- The plate at a robot's wrist on which customers bolt their tools. It passes all tool forces to a force sensor behind it.
- Datum: the tool face, z = 0, z into the arm.
- Front to ISO 9409-1-50-4-M6: four M6 on a 50 mm circle, 63 mm register, 31.5 H7 recess, 6 mm pin hole on the same circle.
- Sensor hub: a 26.96 mm spigot with its face at z = 10.5 and six M4 threads on a 19 mm circle, the first 30° round from the pin hole.
- The sensor's outer ring, 76 mm across, faces the plate at z = 12.2 and must not be touched. A foam ring, 66 to 74 mm and 1 mm thick, seals this gap at 0.7 mm.
- No moisture may reach the sensor through any tool hole.
- Load: 5 kg, 50 N, 10 N m. 6,000 a year.

Only the hub may carry the plate, or the sensor would miss part of the force. So the back lies at z = 11.5, which leaves the 0.7 mm that the foam needs. The outside is 75 mm, wide enough to cover the foam. A recess 27 mm across and 1 mm deep centres the plate on the hub.

The part is round and its fits are concentric, so it is turned from 6061-T6 and drilled. The front recess is 6.2 mm deep. Its floor is 4.3 mm thick and takes six countersunk M4, whose heads stay below the tool face, clear of any tool's pilot.

The M6 holes would be simplest drilled through, but then water could follow a screw to the sensor. They are blind instead: 8.5 mm of thread, drilled flat to 10.1, with 1.4 mm of metal left behind. The pin hole stops at 7.5 mm for the same reason. The six M4 holes do pass through the plate, from the front recess to the hub inside the foam ring, and bare metal heads don't surely keep water out. So each of these screws must go in with a ring of sealant under its head.

The part in CadQuery (millimetres):

```python
"""Tool flange."""

import cadquery as cq

TOOL_R, TOOL_CIRCLE, TOOL_REGISTER, TOOL_RECESS, TOOL_PIN = 38, 50, 63, 31.5, 6
TOOL_PLATE_T, REGISTER_H, RECESS_H = 11.5, 6.5, 6.2
TOOL_THREAD, TOOL_DRILLED, TOOL_PIN_DEPTH = 8.5, 10.1, 6.5  # blind, so that nothing passes the sensor's seal
FLEX_HUB = 14
HUB_SCREW_R = 9.5
CLEAR = {2: 2.4, 3: 3.4, 4: 4.5, 5: 5.5, 6: 6.6, 8: 9}


def underside(z):
    """Workplane at height z that faces down, so that holes run up into the plate."""
    return cq.Workplane(cq.Plane(origin=(0, 0, z), xDir=(1, 0, 0), normal=(0, 0, -1)))


def tool_plate_profile():
    return [(0, RECESS_H), (TOOL_RECESS / 2, RECESS_H),
            (TOOL_RECESS / 2, 0.4), (TOOL_RECESS / 2 + 0.4, 0),
            (TOOL_REGISTER / 2 - 0.5, 0), (TOOL_REGISTER / 2, 0.5), (TOOL_REGISTER / 2, REGISTER_H),
            (TOOL_R - 0.5 - 0.8, REGISTER_H), (TOOL_R - 0.5, REGISTER_H + 0.8), (TOOL_R - 0.5, TOOL_PLATE_T),
            (FLEX_HUB - 0.5, TOOL_PLATE_T), (FLEX_HUB - 0.5, TOOL_PLATE_T - 1), (0, TOOL_PLATE_T - 1)]


# ISO 9409-1-50-4-M6
plate = (
    cq.Workplane("XZ")
    .polyline(tool_plate_profile())
    .close()
    .revolve(360, (0, 0, 0), (0, 1, 0))
)

plate = (
    plate.copyWorkplane(underside(0))
    .polarArray(TOOL_CIRCLE / 2, 45, 360, 4)
    .cboreHole(5, 6, TOOL_THREAD, TOOL_DRILLED)
    .pushPoints([(TOOL_CIRCLE / 2, 0)])
    .cboreHole(TOOL_PIN - 0.2, TOOL_PIN, TOOL_PIN_DEPTH, TOOL_PIN_DEPTH + 1)
)

plate = (
    plate.copyWorkplane(underside(RECESS_H))
    .polarArray(HUB_SCREW_R, 30, 360, 6)
    .cskHole(CLEAR[4], 9, 90, TOOL_PLATE_T - RECESS_H)
)

result = plate
```
